A piece of the pylon that also measures: it sits in the shank of a prosthesis and reports weight and fore-aft moment. Heights are from the face that meets the connector above.

- Above: connector, 35 mm across, with an M24 × 1.5 thread at least 13 mm deep. The joint is tightened to 100 N m.
- Below: pylon tube, 30 × 2 mm, whose top edge lies 51 mm down. It is 30 mm long, with its bore chamfered 1.2 mm at the top, and must be joined for good.
- Load: 2,065 N down and 120 N m of bending.
- Foil strain gauges go round the outside at mid-height; their terminal, 7 × 12 mm, needs a flat seat on the outer side.
- Dry, indoors; 10 a year.
- Up to 45 mm across.

Gauges want a short length that strains evenly and more than its neighbours. So I turn a 30 mm column, 17 mm high, between two stiffer ends, and hollow it to 23 mm behind the gauges. The 3.5 mm wall sees 120,000 / 1,735 = 69 MPa in bending and 7 from weight, far below yield in 7075-T6. Bending strains it by about 0.1%, a good signal; weight by only 0.01%, so its bridge needs a sensitive amplifier. Radii of 1.5 mm ease both ends of the column.

Above it, a hexagon 35 mm across flats takes the spanner for 100 N m, under a hollow M24 stud. Below, a 36 mm flange rests on the tube's edge and carries the weight, so the glue does not have to. A 25.8 mm spigot, 28 mm long, is bonded inside the tube and left solid at its root, where bending is greatest.

The terminal sits on a flat 1 mm deep, at the side, where fore-aft bending hardly strains the metal. The thread can pull tight at any angle, so a flat milled beforehand could end up to half a turn off; at a quarter turn, the moment bridge would read sideways bending instead of fore-aft. So I mill the flat last. Once the hexagon is cut, the part is tightened to 100 N m in its own connector, fixed in the shank, and marked on the outer side; flat and gauges are then set out from that mark. The flat may thus lie at any angle to the hexagon, and cell and connector stay a pair.

The model, in FreeCAD:

```python
"""Load cell. A hollow column between a hexagon and the tube's spigot, with a radius at each root; the gauges' terminal sits on its flat."""

import FreeCAD as App
import Part
from FreeCAD import Vector
import math

STACK_THREAD = 24
STACK_BORE = 16
CELL_STUD, CELL_HEX, CELL_HEX_D, CELL_COLUMN_D, CELL_FLANGE_D, CELL_STEP, CELL_ROOT_R, GAUGE_FLAT = 13, 35, 38.5, 30, 36, 17, 1.5, (1, 13)
CELL_BORE = 23  # thins the wall behind the gauges
CELL_SPIGOT_D, CELL_SPIGOT_L, CELL_SPIGOT_HOLE = 25.8, 28, 20  # bonded into the pylon tube, and solid at its root
Z = Vector(0, 0, 1)


def half_section(points):
    """A face for a revolve about z, through (radius, z); (radius, z, R) is reached by an arc of radius R, which turns right."""
    edges = []
    for a, b in zip(points, points[1:] + points[:1]):
        start, end = Vector(a[0], 0, a[1]), Vector(b[0], 0, b[1])
        if len(b) > 2:
            chord = end - start
            rise = b[2] - math.sqrt(b[2] ** 2 - chord.Length ** 2 / 4)
            left = Vector(-chord.z, 0, chord.x).normalize()
            edges.append(Part.Arc(start, (start + end) * 0.5 + left * rise, end).toShape())
        else:
            edges.append(Part.LineSegment(start, end).toShape())
    return Part.Face(Part.Wire(edges))


def shaft(*steps, start, end):
    """Outline of a turned piece, from steps (diameter, from z, to z) that rise in z, with a chamfer at each end."""
    points = [p for d, low, high in steps for p in ((d / 2, low), (d / 2, high))]
    (r0, z0), (r1, z1) = points[0], points[-1]
    return ([(r0 - start, z0), (r0, z0 + start)] if start else points[:1]) + points[1:-1] + ([(r1, z1 - end), (r1 - end, z1)] if end else points[-1:])


def solid_section(outline):
    return half_section([(0, outline[0][1]), *outline, (0, outline[-1][1])])


STACK_RELIEF = (STACK_THREAD - 2.3, 2.5)
CELL_FOOT = -3 * CELL_STEP - CELL_SPIGOT_L
CELL_SPIGOT = [*shaft((CELL_SPIGOT_D, CELL_FOOT, -3 * CELL_STEP - CELL_ROOT_R), start=1, end=0), (CELL_SPIGOT_D / 2 + CELL_ROOT_R, -3 * CELL_STEP, CELL_ROOT_R)]
CELL_FLANGE = shaft((CELL_FLANGE_D, -3 * CELL_STEP, -2 * CELL_STEP), start=0.5, end=0.5)
CELL_COLUMN = [(CELL_COLUMN_D / 2 + CELL_ROOT_R, -2 * CELL_STEP), (CELL_COLUMN_D / 2, CELL_ROOT_R - 2 * CELL_STEP, CELL_ROOT_R),
               (CELL_COLUMN_D / 2, -CELL_STEP - CELL_ROOT_R), (CELL_COLUMN_D / 2 + CELL_ROOT_R, -CELL_STEP, CELL_ROOT_R)]
CELL_HEAD = [*shaft((CELL_HEX_D, -CELL_STEP, 0), start=0.5, end=0.5),
             *shaft((STACK_RELIEF[0], 0, STACK_RELIEF[1]), (STACK_THREAD, STACK_RELIEF[1], CELL_STUD), start=0, end=1)]
CELL_CHAMBER, CELL_CHAMBER_Z = (CELL_BORE, GAUGE_FLAT[1] - 2), 1 - 1.5 * CELL_STEP - GAUGE_FLAT[1] / 2
GAUGE_AT = Vector(0, GAUGE_FLAT[0] - CELL_COLUMN_D / 2, -1.5 * CELL_STEP)  # milled last, from a mark made with the joint tight; its angle to the hexagon is free


def load_cell_holes():
    return [Part.makeCylinder(STACK_BORE / 2, CELL_SPIGOT_HOLE, Vector(0, 0, CELL_FOOT), Z),
            Part.makeCylinder(STACK_BORE / 2, CELL_STUD + 2 * CELL_STEP, Vector(0, 0, CELL_STUD), -Z)]


cell = solid_section(CELL_SPIGOT + CELL_FLANGE + CELL_COLUMN + CELL_HEAD).revolve(Vector(0, 0, 0), Z, 360)

chamber = Part.makeCylinder(CELL_CHAMBER[0] / 2, CELL_CHAMBER[1], Vector(0, 0, CELL_CHAMBER_Z))

corner_r = CELL_HEX / 2 / math.cos(math.radians(30))
corners = [Vector(corner_r * math.cos(math.radians(60 * i)), corner_r * math.sin(math.radians(60 * i)), -CELL_STEP) for i in range(6)]
hexagon = Part.Face(Part.makePolygon(corners + corners[:1])).extrude(Z * CELL_STEP)
around_hexagon = Part.makeCylinder(CELL_HEX_D, CELL_STEP, Vector(0, 0, -CELL_STEP)).cut(hexagon)

gauge_flat = Part.makeBox(CELL_COLUMN_D, 2, GAUGE_FLAT[1], GAUGE_AT - Vector(CELL_COLUMN_D / 2, 2, GAUGE_FLAT[1] / 2))

for tool in [around_hexagon, gauge_flat, *load_cell_holes(), chamber]:
    cell = cell.cut(tool)

result = cell.removeSplitter()
Part.show(result)
```
